- Keeps a robot's upright cable bundle from bowing into moving parts, while the bundle twists half a turn each way inside it.
- The bundle is 38 mm across, sleeved and fairly soft. It leans about 10 degrees here. It is already in place when the guide goes on, so it can't be threaded through.
- Seen from above, with the bundle's axis at 0, 0: the mounting plate's face lies at y = -32. It has two M5 threads, at x = 35 and x = 46.
- A fixed motor has a flat 27 mm from the bundle's axis, toward minus x and minus y at 45 degrees.
- The bundle pushes toward plus y with up to 50 N.
- No grease, no sharp edges on the sleeve. 3,000 a year.

Since the bundle is there first, the guide is an open hook that is pushed over it. The eye is 41 mm, which leaves the leaning bundle a little play for turning. Its mouth is about 35 mm wide, so the soft bundle has to be squeezed through.

The mouth faces the motor. The bundle would touch the motor's flat after some 8 mm, before its middle reaches the mouth 12 mm away, so it can't work its way out and no latch is needed.

Acetal slides dry on the sleeve. The hook is cut from 12 mm plate, and 6.5 mm stands round the eye: 50 × 24 / (12 × 6.5² / 6) = 14 MPa on the full section, and somewhat more with the edges rounded, against about 60 for the material.

Both edges of the eye are rounded by 3 mm, because the leaning bundle bears on them. The foot is 12 mm thick and reaches out to x = 53, with both screws beyond the eye, where a driver gets at them.

CAD program (CadQuery, mm):

```python
"""Trunk guide."""

import math
import cadquery as cq

CLEARANCE = {4: 4.5, 5: 5.5, 6: 6.6, 8: 9, 10: 11, 12: 13.5, 16: 17.5}
TRUNK_D = 38
GUIDE_T, GUIDE_BORE, GUIDE_R, GUIDE_ROUND = 12, TRUNK_D + 3, 27, 3
GUIDE_SOLE, GUIDE_FOOT, GUIDE_TOE, GUIDE_TIP = -32, 12, 53, -24
GUIDE = [(0, GUIDE_SOLE, 1), (GUIDE_TOE, GUIDE_SOLE, 1), (GUIDE_TOE, GUIDE_SOLE + GUIDE_FOOT, 2), (GUIDE_R, GUIDE_SOLE + GUIDE_FOOT, 3),
         (GUIDE_R, GUIDE_R, GUIDE_R), (GUIDE_TIP, GUIDE_R, 6)]

bore, half = GUIDE_BORE / 2, GUIDE_T / 2

# Plate with rounded corners (u, v, radius)
guide = cq.Workplane("XY").polyline([c[:2] for c in GUIDE]).close().extrude(half, both=True)
for u, v, radius in GUIDE:
    guide = guide.edges("|Z").edges(cq.selectors.NearestToPointSelector((u, v, 0))).fillet(radius)

# The bore breaks through the slanted side; its two lips are rounded
guide = guide.cut(cq.Workplane("XY").circle(bore).extrude(GUIDE_T, both=True))
guide = (
    guide.edges("|Z")
    .filter(lambda e: e.Center().x < 0 and abs(math.hypot(e.Center().x, e.Center().y) - bore) < 0.01)
    .fillet(1)
)

# Rounded mouths of the bore
mouth = (
    cq.Workplane("XZ")
    .lineTo(bore, 0)
    .lineTo(bore, half - GUIDE_ROUND)
    .tangentArcPoint((bore + GUIDE_ROUND, half), relative=False)
    .lineTo(bore + GUIDE_ROUND, GUIDE_T)
    .lineTo(0, GUIDE_T)
    .close()
    .revolve(360, (0, 0), (0, 1))
)
guide = guide.cut(mouth).cut(mouth.mirror("XY"))

# Clearance holes through the foot
screws = (
    cq.Workplane("XZ", origin=(40.5, GUIDE_SOLE, 0))
    .rarray(11, 1, 2, 1)
    .circle(CLEARANCE[5] / 2)
    .extrude(-GUIDE_FOOT)
)
result = guide.cut(screws)
```
